This post is one of a mirrored pair that guide the sliding jaw of an eyelash curler and hold its fixed upper plate.

Measure from the tool's pivot axis and mid-plane. The post is joined for good to a flat handle end, 4.5 × 0.92 mm, whose top lies 4 mm above the axis and 1.98 mm from the mid-plane. Its guiding length lies on a line 16 mm from the mid-plane, which starts 20.5 mm above the axis and leans 7° forward. Along that line, from its start:

- the jaw's 3 mm eye, 0.6 mm thick, slides from 3.1 to 12.1 mm;
- the plate's tab, 2.4 mm bore, is fixed from 14.6 to 19.1 mm.

A drive link rises between the posts, reaching up to 4.2 mm from the mid-plane at 12 mm above the axis. A hard squeeze pulls each post upward with about 20 N; the plate ties the two tops together. Damp use. We need 500,000 of this hand a year.

The post has to get from 2 mm to 16 mm off the mid-plane before the jaw's travel begins, and then run straight. A bent 2.3 mm S355 wire does both, and its drawn surface is smooth enough for the eye to slide on.

It is butt-welded to the handle and spreads outward from there at about 40°, which leaves the link free. It turns up at a 5 mm bend and joins the guide line at a gentle 3 mm one. The 3 mm eye has just enough room to come down over that last bend.

The weak place is the weld, since 20 N acts 14 mm to its side. I therefore coin the root to the handle's own flat section, cut it long and grind it level. The slanted foot then measures 4.5 × 0.99 mm and covers the whole handle end.

The top stands 0.9 mm above the tab and has a 0.3 mm chamfer, so that eye and tab start easily. Plating follows welding.

The model, in CadQuery:

```python
"""Near post."""

import math

import cadquery as cq

WIRE = 2.3
FLAT_T, FLAT_W, RUN_OUT = 0.4 * WIRE, 1.96 * WIRE, 1.2 * WIRE
WASHER_T = 0.5
WAVE_H = 0.7  # fitted height of a wave washer; it and a plain one lie between the two flats of the tool's lever, and the handle's ends lie outside these
ARM_GAP = WASHER_T + WAVE_H
ARM_FACE = ARM_GAP / 2 + FLAT_T
FORK_Y = ARM_FACE + FLAT_T / 2
FORK_TOP = 4
POST_Y, POST_FOOT, POST_L, POST_LEAN = 16, 20.5, 20, 7
SHOULDER_Y, SHOULDER_Z, SHOULDER_R = 14.4, 18.8, 5  # where the spreading arm turns up
GUIDE_UP, GUIDE_R = 3.6, 3  # the last bend's corner lies so far up the guide line; the jaw's eyes come down over this bend
ROOT_Y, ROOT_STOCK = FORK_Y - 0.1, 0.25  # the slanted root is cut long, so that its ground foot covers the whole handle end
POST_FLAT, POST_CHAMFER = 0.8, 0.3
POST_UP = cq.Vector(math.sin(math.radians(POST_LEAN)), 0, math.cos(math.radians(POST_LEAN)))


def post_path(side):
    foot = cq.Vector(0, side * POST_Y, POST_FOOT)
    root, shoulder = cq.Vector(0, side * ROOT_Y, FORK_TOP), cq.Vector(0, side * SHOULDER_Y, SHOULDER_Z)
    start = root + (root - shoulder).normalized() * ROOT_STOCK
    return [start, shoulder, foot + POST_UP * GUIDE_UP, foot + POST_UP * POST_L], [SHOULDER_R, GUIDE_R]


def round_wire(path, d, start=0):
    """The round part of a bent wire, which begins so far from the wire's start."""
    corners, radii = path
    along = (corners[1] - corners[0]).normalized()
    begin = corners[0] + along * start

    edges, point = [], begin
    for before, corner, after, radius in zip(corners, corners[1:], corners[2:], radii):
        u, v = (corner - before).normalized(), (after - corner).normalized()
        setback = radius * math.tan(u.getAngle(v) / 2)
        bend_start, bend_end = corner - u * setback, corner + v * setback
        edges.append(cq.Edge.makeLine(point, bend_start))
        edges.append(cq.Edge.makeTangentArc(bend_start, u, bend_end))
        point = bend_end
    edges.append(cq.Edge.makeLine(point, corners[-1]))

    profile = cq.Workplane(cq.Plane(begin, (1, 0, 0), along)).circle(d / 2)
    return profile.sweep(cq.Wire.assembleEdges(edges))


def coined_end(end, length):
    """A wire's flattened end and its run-out; the plane end looks along the wire."""
    flat = cq.Workplane(end).rect(FLAT_W, FLAT_T).extrude(length)
    run_out = (
        cq.Workplane(end)
        .workplane(offset=length)
        .rect(FLAT_W, FLAT_T)
        .workplane(offset=RUN_OUT)
        .circle(WIRE / 2)
        .loft()
    )
    return run_out.union(flat)


side = -1

path = post_path(side)
root, shoulder = path[0][:2]
below_fork_top = cq.Workplane("XY", origin=(0, 0, FORK_TOP)).rect(20, 20).extrude(-5)

result = (
    round_wire(path, WIRE, start=POST_FLAT + RUN_OUT)
    .faces(">Z")
    .edges()
    .chamfer(POST_CHAMFER)
    .union(coined_end(cq.Plane(root, (1, 0, 0), shoulder - root), POST_FLAT))
    .cut(below_fork_top)  # ground level for the butt weld
)
```
